Inside the metal nose of a network module, this part forms the jack's floor and carries eight contacts. It insulates the board's cable side from the housing for 1,500 V. 200,000 a year; the tails are soldered with it in place.

Millimetres from centre, front stop (y, rearward) and lowest face (z):
- Nose: 12.1 wide from y −18.4, floor z 2.8, drafted 0.5°. A 9.0 wide track below it ends at y −1.9; a slider fills it to z 1.25.
- Plug floor: z 4.2.
- Contacts: 0.48 x 0.4, pitch 1.02, lower legs z 1.85 to 2.25 from y −15.6; tails alternately at y −2.7 and −4.0; tangs 0.68 wide, y −6.4 to −5.6.
- Tip guide: 0.9 pegs at x ±5.05, y −7.4, headed at z 3.6.
- Board: underside z 4.85, front y −5.4, x ±4.65, widening to 5.75 behind y −1.6 on the right and behind y 15.1 on the left; hole 1.0 at x −3.6, y −0.4. Cable side reaches y 14.8 on the left. On the right an earth spring runs from the board down to the housing floor, x 3.9 to 5.1, y −0.65 to 2.05.
- Housing floor: z 3.55.

It must insulate, resist flame and hold fine detail, so it is injection moulded in PA6 V0. Only the tails are soldered with it in place, so the heat is local; soldering time must be kept short.

The floor plate is 11.7 mm wide. Eight grooves, 0.6 mm wide, let the contacts flex; behind them the beds narrow to 0.46 mm and grip the 0.48 mm legs. A cross slot takes the tangs, so the plug cannot drag the contacts along. All these open upward and need no side cores.

A keel, 8.6 mm wide, drops into the track to z 1.30. It leaves 0.5 mm of plastic under the grooves and 0.05 mm over the slider, and its rear end stops against the end of the track.

Behind the floor, a 0.6 mm liner runs under and beside the board, up to z 7.5, on the left as far as the cable side reaches. Seats carry the board and a 0.9 mm peg locates it.

CAD program (FreeCAD, mm):

```python
"""Jack insert."""

from math import radians, tan

import FreeCAD as App
import Part
from FreeCAD import Vector

DRAFT = 0.5
SLOPE = tan(radians(DRAFT))
SIDES = (-1, 1)
BELLY = 2.6
WALL = 0.6
FLOOR = 0.95
DECK = BELLY + FLOOR
NOSE_FRONT = -16.4
MOUTH = -18.4
JACK_FLOOR = 4.2
JACK_SILL = 2.8
JACK_END = -1.9
PIVOT_Z = 1.95
CRANK = 1.15
PIN_Z = PIVOT_Z - CRANK
PIN_D = 0.9
SLIDER_TOP = PIN_Z + PIN_D / 2
RAIL_WIDTH = 8.6
BOARD_Z = BELLY + 2.25
BOARD_THICK = 1.0
BOARD_TOP = BOARD_Z + BOARD_THICK
BOARD_FRONT = -5.4
INSERT_WIDTH, INSERT_FRONT, KEEL_Z = 11.7, -17.2, SLIDER_TOP + 0.05
CONTACTS = 8
PITCH = 1.02
CONTACT_WIDTH = 0.48
CONTACT_THICK = 0.4
GROOVE = 0.6
GROOVE_Z = KEEL_Z + 0.5
HAIRPIN_Y = -15.4
BED_Y = -6.8
BED_Z = GROOVE_Z + 0.05
TANG_WIDTH = 0.68
SHORT_TAIL = -4.0
LONG_TAIL = -2.7
TAIL_TOP = BOARD_TOP + 0.5
COMB_BACK = (-6.4, -5.6)
PEG_D = 0.9
PEG_HOLE = 1.0
COMB_PEG = (5.05, -7.4)
BOARD_PEG = (-3.6, -0.4)
LINER_X, LINER_Z, LINER_ENDS = 4.75, (DECK + 0.05, 7.5), (14.8, -1.9)  # insulates the cable side; left and right end
CONTACT_X = [(n - (CONTACTS - 1) / 2) * PITCH for n in range(CONTACTS)]
TAILS = list(zip(CONTACT_X, CONTACTS // 2 * [LONG_TAIL, SHORT_TAIL]))


def span(width, middle=0):
    return middle - width / 2, middle + width / 2


def block(x, y, z):
    """A box between two x, two y and two z."""
    return Part.makeBox(abs(x[1] - x[0]), abs(y[1] - y[0]), abs(z[1] - z[0]), Vector(min(x), min(y), min(z)))


def prism(corners, direction):
    """A closed outline, extruded."""
    return Part.Face(Part.makePolygon(corners + corners[:1])).extrude(direction)


def section(width, z0, z1, middle=0, slope=SLOPE):
    """The corners of a cross-section that is width wide at z0 and leans in toward z1."""
    near = width / 2
    far = near - slope * abs(z1 - z0)
    return [(middle - near, z0), (middle + near, z0), (middle + far, z1), (middle - far, z1)]


def sill(y):
    return y, JACK_SILL + (y - MOUTH) * SLOPE


profile = [sill(INSERT_FRONT), sill(JACK_END), (JACK_END, JACK_FLOOR), (INSERT_FRONT + 1.3, JACK_FLOOR),
           (INSERT_FRONT, JACK_FLOOR - 0.3)]
body = prism([Vector(-INSERT_WIDTH / 2, y, z) for y, z in profile], Vector(INSERT_WIDTH, 0, 0))
body = body.fuse(block(span(RAIL_WIDTH), (NOSE_FRONT, JACK_END), (KEEL_Z, JACK_FLOOR - 1)))

# Each contact flexes in a groove, sits tight in a bed behind it, and is keyed by its tangs in a cross slot
for x, tail in TAILS:
    body = body.cut(block(span(GROOVE, x), (HAIRPIN_Y - 0.35, BED_Y), (GROOVE_Z, JACK_FLOOR)))
    body = body.cut(block(span(CONTACT_WIDTH - 0.02, x), (BED_Y, tail + CONTACT_THICK / 2), (BED_Z, JACK_FLOOR)))
body = body.cut(block(span(2 * CONTACT_X[-1] + TANG_WIDTH + 0.06), (COMB_BACK[0] - 0.03, COMB_BACK[1] + 0.03),
                      (BED_Z, JACK_FLOOR)))

# Liner under and beside the board's cable side, with seats and a pilot peg for the board
body = body.fuse(block(span(2 * (LINER_X + WALL)), (JACK_END, JACK_END + 1), (LINER_Z[0], JACK_FLOOR)))
body = body.fuse(block((-LINER_X - WALL, 2.5), (JACK_END, LINER_ENDS[0]), (LINER_Z[0], JACK_FLOOR)))
for side, end in zip(SIDES, LINER_ENDS):
    corners = section(WALL, JACK_FLOOR, LINER_Z[1], side * (LINER_X + WALL / 2))
    wall = prism([Vector(x, end, z) for x, z in corners], Vector(0, BOARD_FRONT - end, 0))
    seat = block((side * (LINER_X - 0.4), side * (LINER_X + 0.1)), (BOARD_FRONT, end), (JACK_FLOOR, BOARD_Z))
    body = body.fuse(wall).fuse(seat)
peg_top = TAIL_TOP + 0.5
peg = Part.makeCylinder(PEG_D / 2, peg_top - 0.2 - JACK_FLOOR, Vector(*BOARD_PEG, JACK_FLOOR))
peg = peg.fuse(Part.makeCone(PEG_D / 2, PEG_D / 2 - 0.2, 0.2, Vector(*BOARD_PEG, peg_top - 0.2)))
body = body.fuse(peg)

# Holes for the pegs of the tip guide (the comb) and room for their heads
for side in SIDES:
    body = body.cut(Part.makeCylinder(PEG_HOLE / 2, JACK_FLOOR - KEEL_Z,
                                      Vector(side * COMB_PEG[0], COMB_PEG[1], KEEL_Z)))
    body = body.cut(block((side * RAIL_WIDTH / 2, side * INSERT_WIDTH / 2), span(2, COMB_PEG[1]),
                          (KEEL_Z, LINER_Z[0])))

result = body.removeSplitter()
Part.show(result)
```
